At the end of a gantry's floor track, a rubber buffer catches the carriage. This part holds the buffer. All sizes are from the track beam's top face and its middle line.

- It stands on the beam, which is 100 mm wide. Two M16 threads lie under the 10 mm top wall, 19 mm to each side of the middle line and 20 mm from the beam's end; they are 20 mm deep.
- Behind it, flush with the beam's end, a welded plate rises 26 mm above the beam's top. It is full height from 30 mm inside the middle line outward.
- Buffer axis: 72 mm inside the middle line, 50 mm up, along the track. Its stud is M12 x 18, its foot 40 mm across.
- Buffer force: up to 22 kN
- Room: the rail begins 55 mm from the beam's end; the carriage passes 90 mm up
- Yearly need: 80

The buffer sits beside the beam, so the stop is a short arm that must not twist off. A solid block of S355 flat bar, 140 x 40 x 75 mm, does it with sawing, two counterbored holes, one thread and two chamfers.

Its back rests against the end plate, which takes the push directly; the two M16 screws mainly stop it from tipping and turning. A fillet weld of up to 8 mm between plate and beam top would hold a square block 8 mm off the plate. The track's designer is therefore asked for a groove weld there, 8 mm deep in the beam's 10 mm wall, across its top and round its two upper corners. It is ground flush, with no more than 3 mm left in the corner. The block's two long lower edges have a 4 mm chamfer to clear that; either can lie at the back, as the same block serves both beams. Against an 8 mm fillet the block would still stand 4 mm off the plate, and the screws alone would take the push, so it must not be fitted until the track has the groove weld. To clear the fillet itself they would need 10 mm, which leaves the foot only 1.25 mm wide on each side of the 17.5 mm screw holes. The buffer's axis is 53 mm from the nearer screw hole. There 22,000 x 53 mm on 17,300 mm³ gives 67 MPa, with the hole and chamfers taken off.

The block is 40 mm deep along the track, which leaves 15 mm to the rail. At 75 mm height it backs the whole buffer foot. The counterbores are 15 mm deep, so the screw heads stand 1 mm proud, still 14 mm under the carriage. The M12 thread runs right through. Zinc plating protects it, as it is bolted on after painting.

CAD program (build123d, mm):

```python
"""X stop. z = 0 is the beam's top face. x points outward, with the beam's middle line at x = 25; y = 0 lies 20 mm from the beam's end."""

from collections import namedtuple
from build123d import *

Thread = namedtuple("Thread", "pitch clear sink head key")
M = {3: Thread(0.5, 3.2, 6.5, 5.5, 2.5), 4: Thread(0.7, 4.5, 8, 7, 3), 6: Thread(1, 6.6, 11, 10, 5), 8: Thread(1.25, 9, 15, 13, 6),
     10: Thread(1.5, 11, 18, 16, 8), 12: Thread(1.75, 13.5, 20, 18, 10), 16: Thread(2, 17.5, 26, 24, 14),
     20: Thread(2.5, 22, 33, 30, 17)}
GAUGE = 550
X_STOP, X_STOP_AT, X_STOP_HOLES, X_STOP_SINK = (140, 40, 75), 250, 38, 15
X_STOP_CHAMFER = 4  # clears what is left of the end plate's weld, ground flush
X_BUFFER_AT = 203
X_BUFFER_UP = 50
PY = (0, 1, 0)
UP = (Align.CENTER, Align.CENTER, Align.MIN)
SIDES = (-1, 1)


def pair(dx, dy, at=(0, 0)):
    return [(at[0] + s * dx / 2, at[1] + s * dy / 2) for s in SIDES]


def holes(points, d, z0, z1):
    with Locations(*[(x, y, z0) for x, y in points]):
        Cylinder(d / 2, z1 - z0, align=UP, mode=Mode.SUBTRACT)


def sunk_holes(points, size, thickness, depth, from_below=False):
    holes(points, M[size].clear, 0, thickness)
    holes(points, M[size].sink, *((0, depth) if from_below else (thickness - depth, thickness)))


def cross_holes(points, way, d, depth):
    with Locations(*[Plane(p, z_dir=way) for p in points]):
        Cylinder(d / 2, depth, align=UP, mode=Mode.SUBTRACT)


def plate(length, width, thickness, radius=0):
    with BuildPart() as part:
        with BuildSketch():
            RectangleRounded(length, width, radius) if radius else Rectangle(length, width)
        extrude(amount=thickness)
    return part.part


with BuildPart() as stop:
    add(plate(*X_STOP))
    chamfer(stop.edges().group_by(Axis.Z)[0].filter_by(Axis.X), X_STOP_CHAMFER)  # either long side can be the back
    sunk_holes(pair(X_STOP_HOLES, 0, (GAUGE / 2 - X_STOP_AT, 0)), 16, X_STOP[2], X_STOP_SINK)
    cross_holes([(X_BUFFER_AT - X_STOP_AT, -X_STOP[1] / 2, X_BUFFER_UP)], PY, 12, X_STOP[1])

result = stop.part
```
